This part joins a robot's arms, neck and chest cover to its spine; one a year. Heights are from the table, x sideways and y rearward from the centreline, in mm.

- Spine: two 10 x 10 x 1.5 angles, front faces y = 14, outer edges x = ±24, tops at 329.5; holes at x = ±18.5, heights 273 and 325.
- Arm servos: axes crosswise at 310, lugs seated at x = ±39, cases 40.5 x 20 hanging down. A bearing housing covers each: four 2.9 screws, ±15.5 in y, ±16 in height.
- Neck servo: 23 x 12.4, upright on the centreline, lugs at 334. Thrust washer 49/39 across, underside at 344.6; its keeper's screws at ±22.5, ±17.
- Camera bracket: face y = -20, screws x = ±35, height 317.
- Chest cover clamps tabs, y = -2 to 2.15, at x = ±31, heights 263.5 and 339.
- Load per arm: 3 N, 0.5 N m bending at x = ±39, 1.08 N m servo torque. Lifting, at the keeper: 27 N.

So many faces must agree that I make them in one PETG print, lying on its back wall with supports.

The bridge is an open box. Its roof rests on the post tops, so the arms' weight goes straight down the posts. In lifting, each of the four post screws takes 27 / 4 = 7 N. A channel 48.4 mm wide takes the 48 mm across the posts, with a chamfered mouth.

The side walls are 8 mm thick to give the servo and housing screws thread. Bending of 0.5 N m over housing screws 32 mm apart pulls the loaded pair with 16 N in all. Each servo window is 41.1 x 20.6 mm, 0.3 mm clear all round, with a slot for the lead.

A raised plate carries the thrust washer above the neck servo's seat. Four tabs hold the chest cover; spigots on them place each cover piece, so the screws only clamp.

The part in build123d (millimetres):

```python
"""Shoulder bridge. Straddles the posts and rests on their tops. It holds both pitch servos with their housings, and the neck's servo, washer and keeper."""

from build123d import *

SIDES = (1, -1)  # left, right
CORNERS = [(s, t) for t in (-1, 1) for s in SIDES]  # front left, front right, rear left, rear right
CUT = Mode.SUBTRACT
X, Y, Z = Vector(1, 0, 0), Vector(0, 1, 0), Vector(0, 0, 1)
SEAM_Y, SEAM_GAP = 2, 0.3  # between front and back halves
PILOT = {2.2: 1.9, 2.9: 2.3, 3.5: 2.8}  # for thread-forming screws
BOSS_D = 9
FIT, LEAD_IN = 0.3, 0.5  # round a servo or a spigot in its pocket; the chamfer at a pocket's mouth
SPIGOT_D = 5.4
SPIGOT_H = 1.2
COARSE_CLEAR = 3.6
POST_X = 24
POST_Y = 14
POST_TOP = 329.5
POST_SCREW_X = 18.5
BRIDGE_LEVELS = (273, 325)
PANEL_T = 3
LENS_Z = 317
CHEST_SCREWS = [(s * 31, z) for z in (263.5, 339) for s in SIDES]
CHEST_SPIGOTS = [CHEST_SCREWS[2], CHEST_SCREWS[1]]
EAR_FRONT, SEAM_BACK = -2, SEAM_Y + SEAM_GAP / 2  # faces of the tabs that the halves clamp
BRIDGE_X, BRIDGE_FRONT, BRIDGE_BACK, BRIDGE_Z, BRIDGE_TOP = (31, 39), -20, 21, (268, 330), 334
BRACKET_SCREW_X = 35
NECK_Z = 345.6
WASHER = (49, 39, 1)
NECK_PLATE = 26.3
KEEPER_SPIGOT = 4.4
KEEPER_SCREWS = [(s * 22.5, t * 17) for s, t in CORNERS]
KEEPER_SPIGOTS = [KEEPER_SCREWS[0], KEEPER_SCREWS[3]]
CASE_W = 20
CASE_NOSE = 10.25
CASE_TAIL = 30.25
LUG_T = 2.5
SERVO_HOLES = [(x, y) for x in (-14.5, 34.5) for y in (-5, 5)]
BOOT_SLOT = (6.5, 7.2)
LUG_SCREWS, LUG_HEAD = [(SERVO_HOLES[0][0], t * 6.1) for t in SIDES], 6.5
MICRO_W = 12.4
MICRO_NOSE = 6
MICRO_TAIL = 17
MICRO_HOLES = (-8.4, 19.6)
MICRO_SLOT = (2.5, 4.6)
NECK_CLAMPS = [(-9.5, t * 7.7) for t in SIDES]  # washer-head screws on the edges of the neck servo's nose lug
PITCH_Z = 310
HOUSING_SCREWS = [(s * 16, t * 15.5) for s, t in CORNERS]


def slab(x, y, z, mode=Mode.ADD):
    """A box between the given pairs of coordinates."""
    with Locations((min(x), min(y), min(z))):
        Box(abs(x[1] - x[0]), abs(y[1] - y[0]), abs(z[1] - z[0]), align=Align.MIN, mode=mode)


def pegs(starts, way, d, length, mode=Mode.ADD):
    """A cylinder from each start along way: a boss, or with CUT a hole."""
    with Locations(*[Plane(origin=start, z_dir=way) for start in starts]):
        Cylinder(d / 2, length, align=(Align.CENTER, Align.CENTER, Align.MIN), mode=mode)


def cones(starts, way, d, end_d, length, mode=Mode.ADD):
    with Locations(*[Plane(origin=start, z_dir=way) for start in starts]):
        Cone(d / 2, end_d / 2, length, align=(Align.CENTER, Align.CENTER, Align.MIN), mode=mode)


def spigots(starts, way, d=SPIGOT_D, length=SPIGOT_H):
    """A pilot with a chamfered end from each start along way."""
    pegs(starts, way, d, length - 0.4)
    cones([Vector(start) + way * (length - 0.4) for start in starts], way, d, d - 0.8, 0.4)


def mouth(at, way, across, width, length):
    """Chamfers both edges of a gap of that width, which opens at at and runs in along way."""
    flare = outline(whole([(width / 2 + LEAD_IN, 0), (width / 2, LEAD_IN)]), Plane(origin=at, x_dir=across, z_dir=across.cross(way)))
    extrude(flare, amount=length / 2, both=True, mode=CUT)


def both(half):
    return (-half, half)


def at_y(y, spots):
    return [(x, y, z) for x, z in spots]


def at_z(z, spots):
    return [(x, y, z) for x, y in spots]


def outline(points, plane=Plane.XY, r=0):
    """A sketch of one polygon, its corners rounded by r."""
    if sum(a[0] * b[1] - a[1] * b[0] for a, b in zip(points, [*points[1:], points[0]])) < 0:
        points = points[::-1]
    with BuildSketch(plane) as sketch:
        Polygon(*points, align=None)
        if r:
            fillet(sketch.vertices(), r)
    return sketch.sketch


def whole(half):
    """An outline that is symmetric about its first coordinate's zero, from one half."""
    return [*half, *[(-x, z) for x, z in half[::-1] if x]]


def tab_spigots(screws, behind, bore):
    """Through the tabs that a shell clamps: the screws' holes, a spigot in front of each, and two behind for the back half."""
    spigots(at_y(EAR_FRONT, screws), -Y)
    spigots(at_y(SEAM_BACK, behind), Y)
    pegs(at_y(EAR_FRONT - SPIGOT_H, screws), Y, bore, SEAM_BACK - EAR_FRONT + 2 * SPIGOT_H, CUT)


def post_screws(levels):
    return [(s * POST_SCREW_X, z) for z in levels for s in SIDES]


(inside, outside), (bottom, roof), depth = BRIDGE_X, BRIDGE_Z, (BRIDGE_FRONT, BRIDGE_BACK)
seat, micro, channel = NECK_Z - WASHER[2], MICRO_W / 2 + FIT, POST_X + 0.2
window = (CASE_W + 2 * FIT, CASE_NOSE + CASE_TAIL + 2 * FIT)
with BuildPart() as bridge:
    slab(both(outside), depth, (bottom, BRIDGE_TOP))
    slab(both(inside), (BRIDGE_FRONT, POST_Y - PANEL_T), (bottom, roof), CUT)
    slab(both(channel), (POST_Y, BRIDGE_BACK), (bottom, POST_TOP), CUT)
    mouth((0, BRIDGE_BACK, (bottom + POST_TOP) / 2), -Y, X, 2 * channel, POST_TOP - bottom)
    slab(both(NECK_PLATE), depth, (BRIDGE_TOP, seat))
    pegs([(0, 0, BRIDGE_TOP)], Z, WASHER[1] - 2, 20, CUT)
    spigots(at_z(seat, KEEPER_SPIGOTS), Z, KEEPER_SPIGOT, 1)
    pegs(at_z(seat + 1, KEEPER_SCREWS), -Z, PILOT[2.2], 9, CUT)
    slab(both(micro + 2), (-24, POST_Y), (roof - 3.5, BRIDGE_TOP))  # the neck servo's seat
    pegs([(y, -x, roof - 3.5) for x, y in NECK_CLAMPS], Z, LUG_HEAD, BRIDGE_TOP + LUG_T - roof + 3.5)
    slab(both(micro), (-30, POST_Y), (BRIDGE_TOP, NECK_Z), CUT)
    slab(both(micro), (-MICRO_TAIL - FIT, MICRO_NOSE + FIT), (roof - 5, BRIDGE_TOP), CUT)
    slab(both(MICRO_SLOT[1] / 2), (0, MICRO_NOSE + MICRO_SLOT[0]), (roof - 5, BRIDGE_TOP), CUT)  # way in for its lead
    mouth((0, (MICRO_NOSE - MICRO_TAIL) / 2, BRIDGE_TOP), -Z, Y, MICRO_NOSE + MICRO_TAIL + 2 * FIT, 2 * micro)
    mouth((0, -MICRO_TAIL / 2, BRIDGE_TOP), -Z, X, 2 * micro, MICRO_TAIL)
    pegs([(0, -MICRO_HOLES[1], BRIDGE_TOP), *[(y, -x, BRIDGE_TOP + LUG_T) for x, y in NECK_CLAMPS]], -Z, PILOT[2.2], 10.5, CUT)
    for x, z in CHEST_SCREWS:  # tabs that the chest's halves clamp
        slab([x + k for k in both(BOSS_D / 2 + 0.5)], (EAR_FRONT, SEAM_BACK), (z - BOSS_D / 2, z + BOSS_D / 2 + 0.5) if z < bottom else (roof, z + BOSS_D / 2))
    tab_spigots(CHEST_SCREWS, CHEST_SPIGOTS, COARSE_CLEAR)
    pegs(at_y(POST_Y, post_screws(BRIDGE_LEVELS)), -Y, 7.5, 9)
    pegs(at_y(POST_Y, post_screws(BRIDGE_LEVELS)), -Y, PILOT[2.9], 10, CUT)
    for s in SIDES:  # the pitch servo's window, with a slot for its boot and lead
        wall, middle = (s * inside, s * outside), (s * outside, 0, PITCH_Z + (CASE_NOSE - CASE_TAIL) / 2)
        slab(wall, both(window[0] / 2), [middle[2] + z for z in both(window[1] / 2)], CUT)
        slab(wall, both(BOOT_SLOT[1] / 2), (PITCH_Z, PITCH_Z + CASE_NOSE + BOOT_SLOT[0]), CUT)
        mouth(middle, -s * X, Y, *window)
        mouth(middle, -s * X, Z, *window[::-1])
        for screws, d in ((LUG_SCREWS, 2.2), (SERVO_HOLES[2:], 3.5), (HOUSING_SCREWS, 2.9)):
            pegs([(s * inside, y, PITCH_Z - x) for x, y in screws], s * X, PILOT[d], outside - inside, CUT)
    pegs([(s * BRACKET_SCREW_X, BRIDGE_FRONT, LENS_Z) for s in SIDES], Y, PILOT[2.9], 8, CUT)

result = bridge.part
```
